To fit and tension a toothed belt, a small servo inside a robot's elbow has to drop 7 mm and rise 2 mm from its running place, then be locked. Design the piece that joins its mounting plate to the housing wall. Datum is the motor's axis, in the middle of the plate's 10 mm edge. That edge has M4 threads at 32 and 18 below and 18 above, and lies 4 mm from the wall. The wall offers two M6 threads, 54 and 78 behind the datum and 47 below. The motor is 60 square, extends rearward, and leaves 1 mm to the slide. The housing's floor is 65 below, its lid 34 above. The belt runs 16 in front of the datum and pulls the motor down; it is tensioned by drawing the motor up with 100 N. Quantity: 300 a year.

The 4 mm gap suggests a flat plate, with no bends. It is laser cut from 4 mm S235 and zinc plated.

One arm runs up the motor plate's edge. It takes three countersunk M4 screws from the wall side, whose heads must lie below the surface or the slide couldn't move. A foot runs back under the motor to the wall's M6 threads; there the screw heads have room that they wouldn't have beside the motor.

The foot has two upright slots, 6.6 wide with 9 mm between end centres, set 2.5 above the threads. That gives 7 down and 2 up. At its lowest the slide stays 1 mm off the floor, and at its highest 1 mm under the lid. Two screws 24 apart also stop it turning. The belt pulls down 78 + 16 = 94 in front of the rear one, so the front one must hold 100 × 94 / 24 = 392 N. Even with 5 kN in each, friction holds 5,000 × 0.15 = 750 N there, nearly twice as much.

CAD program (build123d, mm):

```python
"""J4 motor slide. x runs rearward, y toward the wall and z up. The brief's datum lies at x = -120, z = 142.17, and the wall at y = 35."""

import math
from dataclasses import dataclass
from build123d import *

REAR = (1, 0, 0)
FRONT = (-1, 0, 0)
FAR = (0, 1, 0)
NEAR = (0, -1, 0)
PITCH = {3: 0.5, 4: 0.7, 5: 0.8, 6: 1.0, 8: 1.25, 10: 1.5, 12: 1.75}
CLEARANCE = {3: 3.4, 4: 4.5, 5: 5.5, 6: 6.6, 8: 9, 10: 11, 12: 13.5}
DRILL_POINT = 140


def facing(way, x=0, y=0, z=0):
    """The plane through a point that looks that way; its first axis is x, or y where it looks along x."""
    return Plane((x, y, z), x_dir=FAR if way in (REAR, FRONT) else REAR, z_dir=way)


def side(y):
    """The plane at y on which a sketch is drawn in x and z."""
    return facing(NEAR, y=y)


@dataclass(frozen=True)
class Holes:
    """Like holes in one face. depth is that of the thread or the full diameter; seat is a counterbore (diameter, depth), sunk a countersink's diameter."""

    plane: Plane
    spots: tuple
    d: float
    depth: float
    pitch: float = 0
    through: bool = False
    seat: tuple = (0, 0)
    reamed: bool = False
    sunk: float = 0

    @property
    def drill_d(self):
        return round(self.d - self.pitch + 0.01, 1)

    @property
    def drill_depth(self):
        return self.depth + (0 if self.through else 3 * self.pitch + 1.5 * self.reamed)

    def places(self, above=0):
        """Where the screws' heads bear, that far above the face or the counterbore's floor."""
        return [self.plane.location * Pos(u, v, above - self.seat[1]) for u, v in self.spots]

    def threads(self):
        point = lambda *p: tuple(self.plane.from_local_coords(p))
        return [{"male": False, "d": self.d, "pitch": self.pitch, "from": point(u, v, -self.seat[1]), "to": point(u, v, -self.depth)} for u, v in self.spots]


def tapped(plane, spots, size, depth, pitch=None, **more):
    return Holes(plane, spots, size, depth, pitch or PITCH[size], **more)


def clear(plane, spots, size, depth, **more):
    return Holes(plane, spots, CLEARANCE[size], depth, through=True, **more)


def turned(profile, plane=Plane.XY):
    """The solid that a profile of (radius, height) sweeps round the plane's normal."""
    outline = Face(Wire.make_polygon([(r, 0, z) for r, z in profile]))
    return Solid.revolve(outline, 360, Axis.Z).moved(plane.location)


def drill(*patterns):
    for h in patterns:
        tip = h.drill_depth + h.drill_d / 2 / math.tan(math.radians(DRILL_POINT / 2))
        mouth = [(0, 0), (h.seat[0] / 2, 0), (h.seat[0] / 2, -h.seat[1]), (h.d / 2, -h.seat[1])] if h.seat[0] else [(0, 0), (h.d / 2, 0)]
        if h.sunk:
            mouth = [(0, 0), (h.sunk / 2, 0), (h.d / 2, (h.d - h.sunk) / 2)]
        pilot = [(h.drill_d / 2, -h.depth)] if h.pitch else []
        point = [(h.drill_d / 2, -h.drill_depth)] if h.drill_depth > h.depth else []
        end = [(0, -h.depth)] if h.through else [*pilot, *point, (0, -tip)]
        add([turned([*mouth, (h.d / 2, -h.depth), *end], Plane(h.plane.location * Pos(u, v))) for u, v in h.spots], mode=Mode.SUBTRACT)


def wrapped(circles, inset=0, plane=Plane.XY):
    """The outline of arcs and tangents round circles (x, y, radius), taken anticlockwise; a negative radius is a hollow."""
    rounds = [(Vector(x, y), r - inset) for x, y, r in circles]
    ways = []
    for (a, ra), (b, rb) in zip(rounds, rounds[1:] + rounds[:1]):
        along, lean = (b - a).normalized(), (ra - rb) / (b - a).length
        ways.append(along * lean + Vector(along.Y, -along.X) * math.sqrt(1 - lean**2))
    edges = []
    for k, ((a, ra), (b, rb)) in enumerate(zip(rounds, rounds[1:] + rounds[:1])):
        come, go = ways[k - 1], ways[k]
        edges += [Edge.make_tangent_arc(a + come * ra, Vector(-come.Y, come.X), a + go * ra), Edge.make_line(a + go * ra, b + go * rb)]
    return Face(Wire(edges)).moved(plane.location)


def oblong(u0, u1, v0, v1, r):
    """The four corner circles of a rounded rectangle."""
    return ((u1 - r, v0 + r, r), (u1 - r, v1 - r, r), (u0 + r, v1 - r, r), (u0 + r, v0 + r, r))


def from_far(spots):
    """Spots given in x and z, as a face that looks to the far side has them."""
    return tuple((x, -z) for x, z in spots)


ELBOW_OFFSET = 80
HUMP_TOP = 176
J4_MOTOR_X, J4_PLATE = -115, (62, 10, 104)  # the motor plate's width, thickness and lower edge
SLIDE_Y = 35
SLIDE_SPOTS = ((-66, 95), (-42, 95))
SLIDE_WAY = ((J4_MOTOR_X - J4_PLATE[1] - 2, SLIDE_Y - 10, 10), (-12, SLIDE_Y - 10, 10))
J4_BELT_PITCH, J4_BELT_TEETH, J4_PULLEY_TEETH, J4_MOTOR_PULLEY_TEETH = 5, 53, 32, 24  # HTD 5M


def belt_centres(pitch, teeth, large, small):
    slack = pitch * (teeth - (large + small) / 2)
    return (slack + math.sqrt(slack**2 - 2 * (pitch * (large - small) / math.pi) ** 2)) / 4


J4_MOTOR_Z = ELBOW_OFFSET + round(belt_centres(J4_BELT_PITCH, J4_BELT_TEETH, J4_PULLEY_TEETH, J4_MOTOR_PULLEY_TEETH), 2)
J4_PLATE_Y = J4_PLATE[0] / 2
J4_PLATE_TOP = HUMP_TOP - 3
J4_PLATE_THREADS = tapped(facing(FAR, J4_MOTOR_X - J4_PLATE[1] / 2, J4_PLATE_Y, J4_MOTOR_Z), from_far([(0, z) for z in (-32, -18, 18)]), 4, 8)
SLIDE_SHEET, SLIDE_TRAVEL = SLIDE_Y - J4_PLATE_Y, (7, 2)  # down to put the belt on, up to tension it
SLIDE_OUTLINE = (*oblong(0, -34, 85, 111, 4)[:2], *oblong(SLIDE_WAY[0][0], -90, 100, J4_PLATE_TOP, 4)[1:], (-76, 89, 4))
SLIDE_SCREWS = clear(J4_PLATE_THREADS.plane.offset(SLIDE_SHEET), J4_PLATE_THREADS.spots, 4, SLIDE_SHEET, sunk=9.4)

down, up = SLIDE_TRAVEL
with BuildPart() as slide:
    with BuildSketch(side(SLIDE_Y)):
        add(wrapped(SLIDE_OUTLINE))
        with Locations(*((x, z + (down - up) / 2) for x, z in SLIDE_SPOTS)):
            SlotCenterToCenter(down + up, CLEARANCE[6], 90, mode=Mode.SUBTRACT)
    extrude(amount=SLIDE_SHEET)
    drill(SLIDE_SCREWS)

result = slide.part
```
